First gear on a small 6 V motor in a walking toy. It drives a crown gear whose axis crosses the motor's at right angles, 15.7 mm in front of the motor's face.

All distances along the shaft are from that face. The shaft is 2.0 mm thick and ends at 9.0 mm; a knurl of 2.18 mm runs from 5.2 to 8.2 mm. The crown gear has 36 teeth of module 0.5, lying between 5.8 and 7.0 mm. Their tips come to 2.2 mm from the shaft's axis and their floor is 3.35 mm from it. The motor must turn 3.6 times for each turn of the crown. There is room from 2 to 10 mm.

The motor gives at most 1.5 N mm, and runs at 6,900 rpm loaded and 12,500 rpm free. Light grease, indoor use, and quiet running matters. Two go in each toy, so 100,000 a year.

36/3.6 gives 10 teeth, at the crown's module of 0.5. So few teeth are weak at the root, so I shift the profile outward by 0.35 module. The root radius is then 2.0 mm, which clears the crown's tips by 0.2 mm and leaves 1 mm of plastic round the bore. The tip radius of 3.13 mm clears the crown's floor by 0.2 mm.

The gear is 4 mm long, from 4.4 to 8.4 mm. That covers the crown's teeth with 1.4 mm to spare at each end, and the whole knurl. The bore is 1.98 mm: a light press on the plain shaft, with the knurl biting in to carry the torque.

The load is 1.5/2.5 = 0.6 N, which over 1.2 mm of tooth is 0.6/(1.2 x 0.5 x 0.3) = 3.3 MPa. Strength is no issue, so acetal is chosen for quiet running and low wear at this speed. It is moulded, since 100,000 cut gears would cost far more.

CAD program (CadQuery, mm):

```python
"""Motor pinion. z = 0 is its end toward the motor, 4.4 mm in front of the motor's face; z runs away from the motor."""

import math
import cadquery as cq

ROD_D = 2.0
ROD_PRESS = 0.02
MODULE = 0.5
MOTOR_TEETH = 10
PINION_SHIFT = 0.35
MOTOR_PINION_L = 4.0


def polar(r, angle):
    return r * math.cos(math.radians(angle)), r * math.sin(math.radians(angle))


def teeth(module, count, shift, length, thin, tip, root):
    """A spur gear of 20 degrees with a tooth on +x; thin comes off each tooth, tip and root are in modules from the shifted pitch circle."""
    pitch, angle = module * count / 2, math.radians(20)
    base, top, low = pitch * math.cos(angle), pitch + module * (shift + tip), pitch + module * (shift - root)
    middle = (base + top) / 2

    def involute(a):
        return math.tan(a) - a

    def half(r):
        thickness = module * (math.pi / 2 + 2 * shift * math.tan(angle)) - thin
        return math.degrees(thickness / (2 * pitch) + involute(angle) - involute(math.acos(min(base / r, 1))))

    def at(r, side, k):
        return polar(r, 360 * k / count + side * half(r))

    profile = cq.Workplane("XY").moveTo(*at(low, -1, 0))
    for k in range(count):
        if k:
            profile = profile.lineTo(*at(low, -1, k))
        profile = (
            profile.lineTo(*at(base, -1, k))
            .threePointArc(at(middle, -1, k), at(top, -1, k))
            .lineTo(*at(top, 1, k))
            .threePointArc(at(middle, 1, k), at(base, 1, k))
            .lineTo(*at(low, 1, k))
        )
    return profile.close().extrude(length)


gear = teeth(MODULE, MOTOR_TEETH, PINION_SHIFT, MOTOR_PINION_L, thin=0.03, tip=0.9, root=1.35)

# pressed bore, flared at the motor's end
result = (
    gear.faces(">Z")
    .workplane(origin=(0, 0, 0))
    .hole(ROD_D - ROD_PRESS)
    .faces("<Z")
    .edges(cq.selectors.NearestToPointSelector((0, 0, 0)))
    .chamfer(0.2)
)
```
